We need a holder for the battery connector on top of a drone's deck plate. The datum is midway between its two 3.2 mm screw holes, which are 34 mm apart across the drone; x runs across, y forward. The plate is 3 mm thick and ends at y = −9.5 mm. An XT90 housing, 21 mm wide, 10.2 mm high and 21.5 mm long, with one 3 mm keyed corner, lies on the plate. Its plug comes from the rear and its wires leave forward. The plug's nose is set in from the housing's outline by at least 0.85 mm. Plugging and unplugging take 80 N. Keep clear of 5.7 mm screw heads at (±17.2, 10) and (±30, 0), and stay below 14 mm, the height of the bumpers. Users must be able to insert a connector that is already wired. Indoor use, 100 a year.

A wired connector cannot be threaded through a closed frame, so I make a hood that is open underneath: lay the housing on the plate, set the hood over it and screw down. At 100 a year I print it in PETG.

The pocket leaves 0.2 mm of play at each face. A lip 0.9 mm thick at each end overlaps the housing by 0.7 mm, which lets a centred plug pass with 0.15 mm to spare. Plugging pushes the housing against the front lip, so the rear lip and the end play keep the plug up to 0.9 + 2 x 0.2 = 1.3 mm short of home; test both with the bought part. The 80 N spreads over about 40 mm of lip, 2 N/mm at a 0.55 mm lever: 6 x 2 x 0.55 / 0.9² = 8 MPa.

Walls are 2.4 mm and the height is 12.8 mm. Ears 46 mm across have hexagon pockets that hold the lock nuts, so screws go in from below with one key. It prints on its roof without support.

The part in build123d (millimetres):

```python
"""Connector mount. A hood that seats on the plate and shuts the buyer's XT90 housing in between two lips; the nuts lie captive in its ears."""

import math
from build123d import *

LEAD_IN = 0.5
PLASTIC_CLEAR = 3.4
XT90_W, XT90_H, XT90_L, XT90_KEY, XT90_PLAY = 21, 10.2, 21.5, 3, 0.2  # XT90 housing, its keyed corner, and the play at each face
LIP_T, LIP_HIGH = 0.9, 0.9  # a lip at each end takes the push and pull of plugging; it bears on the shroud's wall and lets the plug's nose pass
MOUNT_PITCH = 34
MOUNT_WALL = 2.4
MOUNT_EDGE_R = 2
EAR_W, EAR_L, MOUNT_FOOT, NUT_POCKET_AF, BRIDGE_STEP = 46, 11, 4, 5.8, 0.4


def xt90_section(grow):
    """The housing's outline across the plug, grown evenly at its sides, roof and keyed corner, with a lead-in at the open underside."""
    side, roof, key = XT90_W / 2 + grow, XT90_H + grow, XT90_KEY + grow * (2 - math.sqrt(2))
    with BuildSketch() as section:
        with BuildLine():
            Polyline((-side - LEAD_IN, 0), (side + LEAD_IN, 0), (side, LEAD_IN), (side, roof - key), (side - key, roof),
                     (-side, roof), (-side, LEAD_IN), close=True)
        make_face()
    return section.sketch


pocket, window = xt90_section(XT90_PLAY), xt90_section(XT90_PLAY - LIP_HIGH)
half, high = XT90_L / 2 + XT90_PLAY, XT90_H + XT90_PLAY + MOUNT_WALL
with BuildPart() as mount:
    with BuildSketch() as plan:
        Rectangle(XT90_W + 2 * (XT90_PLAY + MOUNT_WALL), 2 * (half + LIP_T))
        Rectangle(EAR_W, EAR_L)
        fillet(plan.vertices(), MOUNT_EDGE_R)
    extrude(amount=high)
    with BuildSketch(Plane.XZ):
        add(pocket)
    extrude(amount=half, both=True, mode=Mode.SUBTRACT)
    with BuildSketch(Plane.XZ):
        add(window)
    extrude(amount=half + LIP_T, both=True, mode=Mode.SUBTRACT)
    with BuildSketch(Plane.XY.offset(MOUNT_FOOT)), GridLocations(MOUNT_PITCH, 0, 2, 1):
        RegularPolygon(NUT_POCKET_AF / 2, 6, major_radius=False)
    extrude(amount=high, mode=Mode.SUBTRACT)
    # Two shallow steps let the printer bridge each nut's seat round its hole
    with Locations((0, 0, MOUNT_FOOT)), GridLocations(MOUNT_PITCH, 0, 2, 1):
        Box(PLASTIC_CLEAR, NUT_POCKET_AF, 2 * BRIDGE_STEP, mode=Mode.SUBTRACT)
        Box(PLASTIC_CLEAR, PLASTIC_CLEAR, 4 * BRIDGE_STEP, mode=Mode.SUBTRACT)
    with GridLocations(MOUNT_PITCH, 0, 2, 1):
        Hole(PLASTIC_CLEAR / 2)

result = mount.part
```
